When a floor robot parks, a sprung contact 7 mm wide slides under its floor and presses up with about 1 N to pass 0.6 A. The robot may stop 8 mm to either side. This part offers the contact its surface and takes a soldered lead inside. From the middle of a window 18.6 mm square, and from the floor's underside, two bosses stand inside at 13.5 mm ahead and behind, with their tips 11.4 mm up and pilots for 2.2 mm screws. A floor rib, 1.3 mm thick at its top 11.9 mm up, passes close by: its middle line runs from 6 mm outboard and 20 mm behind the window's middle to 31 mm outboard and 4 mm behind. The contact can't reach into the window. Dust and damp floors; two to a robot, 100,000 a year.

The part has to conduct, take solder and stand thousands of strokes, so I stamp it from brass 0.4 mm thick and nickel-plate it 5 µm against tarnish and wear.

It is a hat section. The crown, 18 mm square, hangs 0.6 mm below the floor, where the contact finds it. With the robot 8 mm off, 4.5 mm of the contact's width still lies on it. It keeps 0.3 mm to the window on each side.

Two legs rise 12 mm to flanges on the bosses, so that the screws sit inside and nothing interrupts the sliding face. The flanges make the part 35 mm long, with holes of 2.4 mm at ±13.5 mm and room for the lead beside the screw. The flanges' four corners are rounded to 2 mm, which leaves 0.6 mm to the floor rib. A sharp rear outer corner would run 0.16 mm into the rib, and the plate wouldn't seat freely: the corner would lie 0.49 mm from the rib's middle line, and the rib reaches 0.65 mm to each side of it. The bends have an inner radius of 0.6 mm, one and a half times the thickness; at the crown they also round the edges over which the contact runs up.

The part in CadQuery (millimetres):

```python
"""Charge plate. A hat section whose crown stands just proud of the floor.

The origin lies under the window's middle, on the ground that the robot stands on: 9.6 mm below the underside of the robot's floor. y points ahead.
"""

import cadquery as cq

SMALL_CLEAR = 2.4
PLATE_W = 18
PLATE_T = 0.4
PLATE_Z = 9
PLATE_SCREW = 13.5
PLATE_BOSS_Z = 21
PLATE_BEND = 0.6
PLATE_L = 35  # over the flanges
PLATE_CORNER = 2  # keeps the flanges off the floor rib

t, r, half, top = PLATE_T, PLATE_BEND, PLATE_W / 2, PLATE_BOSS_Z + PLATE_T

plate = (
    cq.Workplane("YZ")
    .moveTo(0, PLATE_Z)
    .hLineTo(half - r - t)
    .tangentArcPoint((r + t, r + t))
    .vLineTo(PLATE_BOSS_Z - r)
    .tangentArcPoint((r, r))
    .hLineTo(PLATE_L / 2)
    .vLineTo(top)
    .hLineTo(half + r)
    .tangentArcPoint((-r - t, -r - t))
    .vLineTo(PLATE_Z + t + r)
    .tangentArcPoint((-r, -r))
    .hLineTo(0)
    .mirrorY()
    .extrude(half, both=True)
)
plate = plate.edges("|Z and (<Y or >Y)").fillet(PLATE_CORNER)  # the flanges' four corners
plate = (
    plate.copyWorkplane(cq.Workplane("XY", origin=(0, 0, top)))
    .pushPoints([(0, -PLATE_SCREW), (0, PLATE_SCREW)])
    .hole(SMALL_CLEAR)
)

result = plate
```
